Three lamp ballasts and two connector blocks have to sit inside a narrow round tower section and come out together through a door for service.

- Fixing: two M4 threads in the floor, 42 mm either side of the centre, reached from the door.
- Four posts leave 94.5 mm of clear width.
- Doorway: 105 mm wide and 198 mm high, with a sill 15 mm above the floor.
- Ballasts: 100 × 40 × 26 mm, 85 g each, two M3 screws 110 mm apart.
- Blocks, facing the door: 66 × 16 mm and 32 × 16 mm, one M3 screw each.
- Wires run from the blocks to every ballast.
- A cable bundle, about 10 × 8 mm, climbs behind and must be tied near the top.

The yearly number is 150.

Three 40 mm ballasts side by side would need 120 mm, and only 94.5 mm is free. So they stand upright on both faces of one plate, two behind and one in front, with the blocks below the front one.

The plate is 2 mm 5052 aluminium, laser cut with one bend, 93 mm wide and 180 mm high. Its foot reaches toward the door. The two M4 holes lie 42 mm from the middle, outside the 66 mm block, so a driver gets past it.

Eight M3 clinch nuts hold the units, each pressed in from the face opposite its unit. Two 12 mm holes beside the smaller block take grommets for the wires to the rear ballasts.

A tongue, 10 mm wide and 14 mm high, stands on the top edge for the cable tie. With it the carrier is 194 mm tall, so it can be lifted over the sill and still pass through the 198 mm doorway.

CAD program (CadQuery, mm):

```python
"""Ballast carrier."""

import cadquery as cq

CARRIER_W, CARRIER_H, CARRIER_T, CARRIER_FACE, CARRIER_TOE, CARRIER_SCREW_R = 93, 180, 2, 12, 10, 42  # it passes between the spacers
TONGUE_W, TONGUE_H = 10, 14  # the signal trunk runs behind the carrier and is tied to this
BALLAST_HOLES = 110
BALLAST_Z = 118
BALLAST_X = 26
TERMINAL_Z = 44
LAMP_SOCKET_Z = 20
CLEAR = {3: 3.4, 4: 4.5, 5: 5.5, 6: 6.6, 8: 8.4, 10: 10.5, 12: 12.5}
CLINCH = {3: (4.2, 6.3, 1.5), 4: (5.4, 7.9, 2), 5: (6.4, 8.7, 2), 6: (8.7, 11, 4)}  # self-clinching nuts: hole, body and its height


def pair(centre, apart):
    return [(centre[0] + i * apart / 2, centre[1]) for i in (-1, 1)]


CARRIER_BACK = CARRIER_FACE + CARRIER_T
CARRIER_SECTION = [
    (-CARRIER_TOE, 0),
    (CARRIER_BACK, 0),
    (CARRIER_BACK, CARRIER_H),
    (CARRIER_FACE, CARRIER_H),
    (CARRIER_FACE, CARRIER_T),
    (-CARRIER_TOE, CARRIER_T),
]
CARRIER_NUTS = [(0, LAMP_SOCKET_Z), (0, TERMINAL_Z), *[(x, BALLAST_Z + end * BALLAST_HOLES / 2) for x in (0, -BALLAST_X, BALLAST_X) for end in (-1, 1)]]
CARRIER_WAYS, CARRIER_WAY_D = pair((0, TERMINAL_Z), 2 * BALLAST_X), 12

# the bent sheet, with an inside radius of one thickness
carrier = (
    cq.Workplane("YZ", origin=(-CARRIER_W / 2, 0, 0))
    .polyline(CARRIER_SECTION)
    .close()
    .extrude(CARRIER_W)
    .edges(cq.selectors.NearestToPointSelector((0, CARRIER_BACK, 0)))
    .fillet(2 * CARRIER_T)
    .edges(cq.selectors.NearestToPointSelector((0, CARRIER_FACE, CARRIER_T)))
    .fillet(CARRIER_T)
)

tongue = cq.Workplane("XY", origin=(0, CARRIER_FACE, CARRIER_H)).box(
    TONGUE_W, CARRIER_T, TONGUE_H, centered=(True, False, False)
)

carrier = (
    carrier.union(tongue)
    .copyWorkplane(cq.Workplane("XY", origin=(0, 0, CARRIER_T)))
    .pushPoints(pair((0, 0), 2 * CARRIER_SCREW_R))
    .hole(CLEAR[4])
    .copyWorkplane(cq.Workplane("XZ"))
    .pushPoints(CARRIER_NUTS)
    .hole(CLINCH[3][0])
    .copyWorkplane(cq.Workplane("XZ"))
    .pushPoints(CARRIER_WAYS)
    .hole(CARRIER_WAY_D)
)

result = carrier
```
